- Keeps the last bearing of a robot's wrist in its housing, and holds the seal in front of it.
- Datum: z = 0 at the wrist's second bend, outward along the tool axis.
- Housing: 116 mm across, face at z = 47, eight M4 threads on 106.
- Bearing: 80 by 96 by 8, at z = 43 to 51, so it stands 4 mm proud. Only its outer ring, outside 89.3 mm, may be touched.
- Seal: 86 by 96 by 5, in front of the bearing.
- The tool flange, 110 mm across, turns above z = 63.
- Load: 15 kg hanging, with 40 N m of tilt.
- Paint mist and solvent; 300 a year.

The ring must press on the bearing, not on the housing. I therefore start it at z = 47.2, and the 0.2 mm gap makes sure that the screws' force goes into the outer ring. Left empty, the gap would also open a way round the seal: paint mist and solvent could creep through it, and on past the lip into the bearing. I therefore have the ring's face at z = 47.2 coated all over with solvent-resistant liquid gasket, enough to fill the 0.2 mm. The screws are tightened while it is still wet, so that it takes none of their force off the bearing. A 2 mm lip does the pressing. It reaches in to 91.6 mm, short of the inner ring, and is kept free of gasket, which would be squeezed into the bearing.

Below the lip, a bore of 96.06 mm slips over the bearing's proud end and centres the ring. Above it a 96 mm bore, 5 mm deep, takes the seal.

Height is tight. An M4 head is 4 mm high and the tool flange turns at z = 63, so the ring ends at 58 and the heads clear by 1 mm.

The load is light: tilt and weight together pull on the worst screw with about 210 N. Aluminium turned from hollow bar is enough. The outside follows the housing at 116 mm, so there is no step between them, and its outer edge has a 1 mm chamfer.

The part in build123d (millimetres):

```python
"""Twist clamp ring."""

import math
from collections import namedtuple
from build123d import *

def polar(radius, angle, centre=(0, 0)):
    return centre[0] + radius * math.cos(math.radians(angle)), centre[1] + radius * math.sin(math.radians(angle))


def bolt_circle(diameter, count, start=0, centre=(0, 0)):
    return [polar(diameter / 2, start + 360 * k / count, centre) for k in range(count)]


def up(z):
    return Pos(0, 0, z)


def down(z):
    return Pos(0, 0, z) * Rot(180, 0, 0)


def on(frame, spots, z=0, turned_over=False):
    return [frame * Pos(x, y) * (down(z) if turned_over else up(z)) for x, y in spots]


Holes = namedtuple("Holes", "places d depth kind", defaults=("drill",))
PITCH = {3: 0.5, 4: 0.7, 5: 0.8, 6: 1, 8: 1.25, 10: 1.5, 12: 1.75, 14: 2, 16: 2, 20: 2.5}
CLEAR = {3: 3.4, 4: 4.5, 5: 5.5, 6: 6.6, 8: 9, 10: 11, 12: 13.5, 14: 15.5, 20: 22}
COUNTERSINK = 12  # for countersunk M5 screws; this ring has none
FIT = 0.06  # added to the diameter of the bore that slips over the bearing
LEAD = 0.5  # lead-in chamfer
HERE = Location()


def bolts(pattern):
    return bolt_circle(pattern[0], pattern[1], 180 / pattern[1])


OUTER_RADIUS = 58
OUTER_OUT = 47
OUTER_BOLTS = (106, 8, 4)
RING_GAP = 0.2  # a clamp ring or the tool flange bears on its bearing, and stays at least so far off the piece that it is screwed to; under this ring, liquid gasket fills the gap
TWIST_RING = [(48 + FIT / 2, OUTER_OUT + RING_GAP, 0.3), (OUTER_RADIUS, OUTER_OUT + RING_GAP, 0.3), (OUTER_RADIUS, 58, 1), (48, 58, LEAD), (48, 53), (45.8, 53), (45.8, 51), (48 + FIT / 2, 51)]
TWIST_RING_HOLES = [Holes(on(HERE, bolts(OUTER_BOLTS), 58), CLEAR[4], 11)]


def chamfered(profile):
    """The corners of a closed profile; (r, z, c) is a corner that is broken by c."""
    points = []
    for k, (r, z, *size) in enumerate(profile):
        for other in (profile[k - 1], profile[(k + 1) % len(profile)]) if size else ():
            t = size[0] / math.dist((r, z), other[:2])
            points.append((r + (other[0] - r) * t, z + (other[1] - z) * t))
        if not size:
            points.append((r, z))
    return points


def half_section(profile):
    """The sketch of a closed profile (radius, z)."""
    return Face(Wire.make_polygon([(r, 0, z) for r, z in chamfered(profile)]))


def revolved(profile):
    return Solid.revolve(half_section(profile), 360, Axis.Z)


def hole_profile(holes):
    r, depth, point = holes.d / 2, holes.depth, math.tan(math.radians(31))
    if holes.kind == "tap":
        core, drilled = r - PITCH[holes.d] / 2, depth + 3 * PITCH[holes.d]
        return [(0, 1), (r, 1), (r, -depth), (core, -depth), (core, -drilled), (0, -drilled - core * point)]
    if holes.kind == "sunk":
        return [(0, 1), (COUNTERSINK / 2 + 1, 1), (r, r - COUNTERSINK / 2), (r, -depth), (0, -depth - r * point)]
    return [(0, 1), (r, 1), (r, -depth), (0, -depth - r * point * (holes.kind != "flat"))]


def drill(*tables):
    """Takes the holes out of the piece in hand."""
    if tables:
        add([place * revolved(hole_profile(holes)) for holes in tables for place in holes.places], mode=Mode.SUBTRACT, clean=False)


profile = TWIST_RING
holes = TWIST_RING_HOLES

with BuildPart() as piece:
    revolve(half_section(profile))
    drill(*holes)

result = piece.part
```
